- Seat inside the foot of a round steel post, on which a trolley's handle leg is bolted down.
- Datum: post axis, at the post's lower end.
- Post: 27.8 mm bore, open at the bottom, with a 2.1 mm wall here.
- Leg: 26.9 mm tube, standing on the seat 6.76 mm above the datum.
- Bolt: M10 from below, with a 17.5 mm head, clamping with about 18 kN.
- Load: the leg brings 111 Nm, reversing, in one known direction (the trolley's line of travel). The seat passes all of it into the post over 20,000 trips.
- Water running down the post must get out.
- Needed: 6,000 a year.

The reversing moment makes the joint to the post the critical place. The tab is laser-cut from 4.76 mm S355 plate: a 27.4 mm disc trimmed to 22 mm across. The two remaining arcs face the direction of travel and are welded to the bore. The trimmed sides leave gaps 2.9 mm deep, through which water drains.

The plate's thickness leaves only 2 mm beneath it, too little for a strong fillet. So the lower edge of each arc is milled with a 2.5 mm bevel, which gives a weld throat of about 3.5 mm. The arcs act about 23 mm apart, so each weld takes 111 / 0.023 = 4.8 kN. Over 25 mm of length that is about 55 MPa on average.

The 12 mm hole gives the bolt 1 mm of freedom all round. The flat left inside the bevels is 22 mm wide and seats the bolt's head fully.

The model, in OpenSCAD:

```openscad
/*
Socket tab. Bridges the foot of the socket (the post), welded in its bevels: the handle's leg is bolted down on it, and water drains past its flats.

Origin: on the post's axis, at the tab's underside, 2 mm above the post's lower end.
*/

$fn = 96;

SOCKET_D = 34.925;
SOCKET_BORE = 27.8;
FIT_GAP = 0.2; // between each arc and the post's bore
PLATE_T = 4.76; // the tab's thickness
TAB_W = 22;
TAB_HOLE_D = 12;
TAB_BEVEL = 2.5; // the groove for the weld that carries the handle's moment into the socket
TAB_D = SOCKET_BORE - 2 * FIT_GAP;

eps = 0.01;

module bevelled_disc() {
    rotate_extrude()
        polygon([
            [0, 0],
            [TAB_D / 2 - TAB_BEVEL, 0],
            [TAB_D / 2, TAB_BEVEL],
            [TAB_D / 2, PLATE_T],
            [0, PLATE_T]
        ]);
}

module tab() {
    difference() {
        intersection() {
            bevelled_disc();
            translate([-SOCKET_D / 2, -TAB_W / 2, -eps])
                cube([SOCKET_D, TAB_W, PLATE_T + 2 * eps]);
        }
        translate([0, 0, -eps])
            cylinder(h = PLATE_T + 2 * eps, d = TAB_HOLE_D);
    }
}

tab();
```
